Closing the underside of a 41 x 20 mm servo body takes 100,000 lids a year, held by four 2 mm screws on 36.2 x 15.2 mm centres whose heads, 3.5 mm across and 1.3 high, may not stand below the base. With heights from the base and positions from the centre, the body's rim is at 3 mm, its inside measures 38.6 x 17.6 mm less a 4.2 mm round post at each screw, and a 17 mm motor ends at 3.7 mm over x = -9.95. A circuit board 15.4 mm wide has its underside at 2.4 mm and must not drop, two chips hang 1.45 mm below it at (4.7, -4) and (4.7, 4.9), a grommet flange 7 mm wide and 1 mm thick reaches down to 2.4 mm inside the +x end wall, and the lid should fit either way round.

With only 3 mm of height, the lid is a shallow tray with a 1 mm floor, moulded in glass-filled PBT in a straight-pull mould parted at the rim. The corners are stepped up by 1.4 mm, so the 1.3 mm screw heads stay clear of the base.

A lip 0.7 mm high locates it in the body with 0.05 mm of play. Under the motor the lip drops to 0.3 mm, which leaves 0.4 mm to the end cap.

Four pads reach up to 2.3 mm, 0.1 mm short of the board, and catch only its outer 0.5 mm, outside its parts. The chips would have 1.4 mm above a plain floor and need 1.45, so pockets 0.2 mm deep give them 1.6 mm.

Pads, pockets, lip notches and flange room are all repeated after half a turn, so the lid cannot be fitted the wrong way round.

The part in build123d (millimetres):

```python
"""Bottom cover."""

from build123d import *

CASE_L, CASE_W, CORNER_R = 41, 20, 1.0
LOWER_SEAM = 3
STEP, STEP_H, STEP_R = 4.7, 1.4, 1.5
BASE_DRAFT, BASE_R = 1, 0.3
SMALL_CHAMFER = 0.1
RELIEF = 0.2
WALL = 1.2
FLOOR_T = 1.0
INSIDE_R = 0.5
LIP_T, LIP_H, LIP_PLAY = 0.8, 0.7, 0.05
LIP_NOTCH_X, LIP_NOTCH_L, LIP_NOTCH_H = 11.7, 11.4, 0.4  # the bottom cover's lip is lower under the motor's end cap
SCREW_X = 18.1
SCREW_Y = 7.6
SCREW_PLACES = [(i * SCREW_X, j * SCREW_Y) for i in (-1, 1) for j in (-1, 1)]
SCREW_HOLE_D = 2.2
POST_R = 2.1
LEDGE_XS = (-3, 11)
LEDGE_T = 1.0
BOARD_PAD_Y = 7.2  # the bottom cover's pads catch the board's edges, outside its parts
BOARD_T = 0.8
BOARD_TOP = 3.2  # half a millimetre under the motor's moulded end cap
DRIVER_X, DRIVER_YS, DRIVER_POCKET = 4.7, (-4, 4.9), (3, 4, 0.2)  # the gate drivers, SOT-23-6 up to 1.45 high, and the floor's pocket under each
RELIEF_NECK = (5.6, 3.6)
RELIEF_FLANGE = (7, 4.8)
RELIEF_FLANGE_T = 1
LEAD_Z = LOWER_SEAM + RELIEF_NECK[1] / 2
ON_BASE = (Align.CENTER, Align.CENTER, Align.MIN)
HANGING = (Align.CENTER, Align.CENTER, Align.MAX)


def level(z):
    return Plane.XY.offset(z)


def edges_at(part, z):
    return part.edges().filter_by(lambda e: abs(e.bounding_box().min.Z - z) < 1e-3 and abs(e.bounding_box().max.Z - z) < 1e-3)


def chamber(length, width, post_r, inset=0.0):
    """The room between the four screw posts."""
    with BuildSketch() as room:
        Rectangle(length - 2 * inset, width - 2 * inset)
        with Locations(*SCREW_PLACES):
            Circle(post_r + inset, mode=Mode.SUBTRACT)
        fillet(room.vertices(), INSIDE_R)
    return room.sketch


def motor_chamber(inset=0.0):
    return chamber(CASE_L - 2 * WALL, CASE_W - 2 * WALL, POST_R, inset)


with BuildPart() as cover:
    with BuildSketch(level(LOWER_SEAM)):
        RectangleRounded(CASE_L - SMALL_CHAMFER, CASE_W - SMALL_CHAMFER, CORNER_R)
    extrude(amount=-LOWER_SEAM, taper=BASE_DRAFT)
    fillet(edges_at(cover, 0), BASE_R)

    # Corner steps for the screw heads
    with BuildSketch():
        with GridLocations(CASE_L, CASE_W, 2, 2):
            RectangleRounded(2 * STEP, 2 * STEP, STEP_R)
    extrude(amount=STEP_H, mode=Mode.SUBTRACT)
    fillet(edges_at(cover, STEP_H).filter_by(lambda e: abs(e.center().X) > CASE_L / 2 - CORNER_R or abs(e.center().Y) > CASE_W / 2 - CORNER_R), BASE_R)

    # Lip that locates it in the middle case, and the tray
    extrude(level(LOWER_SEAM) * motor_chamber(LIP_PLAY), LIP_H)
    chamfer(edges_at(cover, LOWER_SEAM + LIP_H), RELIEF)
    extrude(level(LOWER_SEAM) * motor_chamber(LIP_PLAY + LIP_T), LIP_H, mode=Mode.SUBTRACT)
    with BuildSketch(level(FLOOR_T)):
        Rectangle(CASE_L - 2 * (WALL + LIP_PLAY + LIP_T), CASE_W - 2 * (WALL + LIP_PLAY + LIP_T))
        with GridLocations(CASE_L, CASE_W, 2, 2):
            RectangleRounded(2 * (STEP + FLOOR_T), 2 * (STEP + FLOOR_T), STEP_R + FLOOR_T / 2, mode=Mode.SUBTRACT)
    extrude(amount=LOWER_SEAM - FLOOR_T, mode=Mode.SUBTRACT)

    # Pads under the board and room for the strain relief's flange, the motor and the gate drivers, at both ends so that it fits either way round
    with Locations((0, 0, FLOOR_T)), GridLocations(2 * LEDGE_XS[1], BOARD_PAD_Y + CASE_W / 2 - WALL, 2, 2):
        Box(LEDGE_T, CASE_W / 2 - WALL - BOARD_PAD_Y, BOARD_TOP - BOARD_T - SMALL_CHAMFER - FLOOR_T, align=ON_BASE)
    with Locations((0, 0, LEAD_Z)), PolarLocations(CASE_L / 2 - WALL, 2):
        Box(2 * RELIEF_FLANGE_T, RELIEF_FLANGE[0] + 2 * RELIEF, RELIEF_FLANGE[1] + 2 * RELIEF, align=(Align.MAX, Align.CENTER, Align.CENTER), mode=Mode.SUBTRACT)
    with Locations((0, 0, LOWER_SEAM + LIP_H)), PolarLocations(LIP_NOTCH_X, 2):
        Box(LIP_NOTCH_L, CASE_W, LIP_NOTCH_H, align=HANGING, mode=Mode.SUBTRACT)
    with Locations(*[(side * DRIVER_X, side * y, FLOOR_T) for side in (-1, 1) for y in DRIVER_YS]):
        Box(*DRIVER_POCKET, align=HANGING, mode=Mode.SUBTRACT)
    with Locations(*SCREW_PLACES):
        Cylinder(SCREW_HOLE_D / 2 + LIP_PLAY, LOWER_SEAM, align=ON_BASE, mode=Mode.SUBTRACT)

result = cover.part
```
